A freezer's lid lock hooks under a peg on the cabinet front. The peg's bracket has a foot 3 mm thick and 11 mm high, held by two M3 × 8 screws. The cabinet front is only 0.4 mm steel, so something behind it has to take those screws. That is your part.

Datum is the point midway between the screws, on the sheet's inner face. The sheet has 3.4 mm holes at 10 mm left and right of it. Pulling on the locked lid puts 62 N upward on the peg, 10 mm in front of the sheet.

Your part is placed before rigid foam fills the space behind, and can't be reached again, though the bracket must stay replaceable. Quantity: 100,000 a year.

The upward pull tips the bracket about the edge of its foot. With the screws 5.5 mm from that edge, they see 62 × 10 / 5.5, about 113 N, or 56 N each. That is small for M3 but too much to ask of a thread in 0.4 mm sheet.

So a galvanised steel plate, 50 × 16 × 2 mm, lies flat against the inside and spreads the pull 15 mm past each screw. A loose nut could not be held once the foam is in, so the threads are in the plate itself. Collars drawn 1.2 mm out of the back give 3.2 mm of thread, just over one screw diameter, without thicker steel. They point into the foam and leave the front face flat. Both are open at the back, and left bare they would let foam into the threads and out through the sheet's holes. Before foaming, therefore, a strip of tape 70 mm long and 30 mm wide is pressed over both collars and onto the sheet all round the plate, so that no foam creeps in under its edges either. It also holds the plate in place, and the screws, which reach 1.4 mm past the collars, push through it.

The collars are drawn and tapped in the same die that blanks the outline.

CAD program (CadQuery, mm):

```python
"""Keeper plate."""

import cadquery as cq

KEEPER_SCREW_X = 10
KEEPER_PLATE_T = 2
KEEPER_COLLAR = 1.2  # open at the back, so taped over before foaming
KEEPER_HOLES = [(s * KEEPER_SCREW_X, 0) for s in (-1, 1)]

t = KEEPER_PLATE_T
holes = KEEPER_HOLES
d = 3
h = KEEPER_COLLAR

sheet = cq.Workplane("XY").rect(50, 16).extrude(t).edges("|Z").fillet(2)

result = (
    sheet.faces(">Z")
    .workplane()
    .pushPoints(holes)
    .hole(d)
    .faces(">Z")
    .workplane()
    .pushPoints(holes)
    .circle((d + t) / 2)
    .circle(d / 2)
    .extrude(h, clean=False)
)
```
